Please design the piece that holds four wrist leads where they enter a robot's hollow roll shaft. It stands still. Just below it turns the shaft's belt pulley, with the belt 50 mm across its back, and the leads must never touch either.

Angles are about the shaft's axis, from the direction of the motor. Two M4 pillars stand on a 96 mm circle at 65° and 245°. Their tops are 2 mm above the pulley's end. A plastic tube of 19 mm, with the torch cable inside, passes through the middle. The leads are 5 mm thick and must enter at 70°, 110°, 150° and 190°, in the ring between this tube and a 32 mm bore. They are laid with 15 mm plugs on, before the tube. The piece comes off for belt changes. 300 a year.

The pillars' tops already give the height, so a flat piece is enough. It is 4 mm acetal sheet, laser-cut and tumbled, because the leads slide and bend over its edges.

The hub has a radius of 27 mm. It covers the 25 mm radius of the belt, so a slack lead lands on plastic and not on the moving teeth. Two tapered arms run from the hub to the pillars, each with a 4.5 mm hole. Two screws free the guide from its pillars, but the tube and the leads still run through it. For a belt change the torch cable and the tube are drawn out first; then the leads are unplugged, pressed out of their eyes and drawn back through the middle hole. The belt needs this too, as the leads cross over it.

The middle hole is 19.5 mm, which passes the plugs first and the tube later. Four 5.5 mm eyes on a 25.5 mm circle hold the leads midway in the ring. Each eye opens inward by a 4 mm neck. A 5 mm lead is pressed through it and stays, and the tube then shuts all four necks.

The part in build123d (millimetres):

```python
"""Rear lead guide."""

import math
from typing import NamedTuple
from build123d import *

ROLL_Z = 200  # axis 4 above axis 3
PITCH = {3: 0.5, 4: 0.7, 5: 0.8, 6: 1, 8: 1.25, 10: 1.5, 12: 1.75, 14: 2}
CLEAR = {3: 3.4, 4: 4.5, 5: 5.5, 6: 6.6, 8: 9, 10: 11, 12: 13.5, 14: 15.5, 16: 18}


def polar(radius, angle, centre=(0, 0)):
    return centre[0] + radius * math.cos(math.radians(angle)), centre[1] + radius * math.sin(math.radians(angle))


def circle_of(diameter, count, start=0):
    return [polar(diameter / 2, start + 360 * k / count) for k in range(count)]


def arcs_of(corners, inset=0):
    """Start, middle and end of each corner's arc. Corners are (x, y, radius) of their centres, anticlockwise; a hollow one has a negative radius."""
    normals = [math.degrees(math.atan2(b[1] - a[1], b[0] - a[0]) - math.acos((a[2] - b[2]) / math.dist(a[:2], b[:2])))
               for a, b in zip(corners, [*corners[1:], corners[0]])]
    arcs = []
    for k, (x, y, radius) in enumerate(corners):
        start = normals[k - 1]
        sweep = (normals[k] - start) % 360 - (360 if radius < 0 else 0)
        arcs.append([polar(radius - inset, start + share * sweep, (x, y)) for share in (0, 0.5, 1)])
    return arcs


def outline(corners, inset=0, plane=Plane.XY):
    """A sketch of arcs joined by their tangents."""
    with BuildSketch(plane) as sketch:
        if len(corners) == 1:
            with Locations(corners[0][:2]):
                Circle(corners[0][2] - inset)
        else:
            arcs = arcs_of(corners, inset)
            with BuildLine():
                for k, arc in enumerate(arcs):
                    Line(arcs[k - 1][2], arc[0])
                    ThreePointArc(*arc)
            make_face()
    return sketch.sketch


def revolved(profile, plane=Plane.XY):
    """Points (radius, height) or (radius, height, fillet) turned about a plane's normal."""
    with BuildPart() as solid:
        with BuildSketch(Plane.XZ) as half:
            with BuildLine():
                Polyline([p[:2] for p in profile], close=True)
            make_face()
            for point in profile:
                if len(point) == 3:
                    fillet(half.vertices().sort_by_distance((*point[:2], 0))[0], point[2])
        revolve(axis=Axis.Z)
    return plane.location * solid.part


class Holes(NamedTuple):
    """Drilled holes below the plane; tapped if thread gives a depth. seat: diameter and height of a spot face or counterbore above the plane."""
    name: str
    plane: Plane
    points: list
    d: float
    depth: float
    thread: float = 0
    seat: tuple = ()
    fine: float = 0
    point: float = 140
    reamed: bool = False

    @property
    def pitch(self):
        return self.fine or PITCH[self.d]

    @property
    def drill(self):
        return round(self.d - self.pitch + 0.01, 1) if self.thread else self.d

    def places(self, lift=0):
        return [self.plane.location * Pos(*p, lift) for p in self.points]

    def cut(self):
        r = self.drill / 2
        profile = [(0, -self.depth - r / math.tan(math.radians(self.point / 2))), (r, -self.depth)]
        profile += [(r, -self.thread), (self.d / 2, -self.thread), (self.d / 2, 0)] if self.thread else [(r, 0)]
        profile += [(self.seat[0] / 2, 0), (self.seat[0] / 2, self.seat[1]), (0, self.seat[1])] if self.seat else [(0, 0)]
        hole = revolved(profile)
        with Locations(self.places()):
            add(hole, mode=Mode.SUBTRACT)


def machine(cuts):
    """Takes the listed faces, bores and holes out of the part that is being built."""
    for feature in cuts:
        feature.cut()


ROLL_REAR_X = 34
ROLL_WALL_X = 62
ROLL_MOTOR_ANGLE = 40  # below level, on the arm's side
BELT_FACE = Plane((ROLL_REAR_X, 0, ROLL_Z), (0, *polar(1, 180 + ROLL_MOTOR_ANGLE)), (-1, 0, 0))  # its x points at the roll motor
BELT_FLOOR = BELT_FACE.offset(ROLL_REAR_X - ROLL_WALL_X)
LEAD_GUIDE_TAPS = Holes("lead guide", BELT_FLOOR, circle_of(96, 2, 65), 4, 14, 10)
ROLL_TUBE_BORE, GUIDE_TUBE_D, GUIDE_TUBE_BORE, LEAD_D = 32, 19, 17, 5
LEAD_CIRCLE, GUIDE_SEAT_D, LEAD_EYE, LEAD_NECK = (ROLL_TUBE_BORE + GUIDE_TUBE_D) / 2, GUIDE_TUBE_D + 0.5, LEAD_D + 0.5, LEAD_D - 1
LEAD_ANGLES = {("Bend", 0): -60, ("Bend", 1): 60, ("Twist", 0): 20, ("Twist", 1): -20}  # from the top, toward the far side
REAR_EYES = {lead: 90 + ROLL_MOTOR_ANGLE + angle for lead, angle in LEAD_ANGLES.items()}
REAR_GUIDE_T = 4
REAR_GUIDE_R = 27


def plate(flat, thickness, cuts=()):
    with BuildPart() as piece:
        extrude(flat, thickness, dir=(0, 0, 1))
        machine(cuts)
    return piece.part


def lead_neck(angle):
    """A lead goes through a guide's bore with its coupler on, and is pushed through this neck into its eye; the guide tube then shuts the neck."""
    return [(*polar(radius, angle), LEAD_NECK / 2) for radius in (GUIDE_TUBE_BORE / 2 - 2, LEAD_CIRCLE / 2)]


with BuildSketch() as flat:
    for post in LEAD_GUIDE_TAPS.points:
        add(outline([(0, 0, REAR_GUIDE_R), (*post, 8)]))
    Circle(GUIDE_SEAT_D / 2, mode=Mode.SUBTRACT)
    for angle in REAR_EYES.values():
        add(outline(lead_neck(angle)), mode=Mode.SUBTRACT)
        with Locations(polar(LEAD_CIRCLE / 2, angle)):
            Circle(LEAD_EYE / 2, mode=Mode.SUBTRACT)
    with Locations(LEAD_GUIDE_TAPS.points):
        Circle(CLEAR[4] / 2, mode=Mode.SUBTRACT)

result = plate(flat.sketch, REAR_GUIDE_T)
```
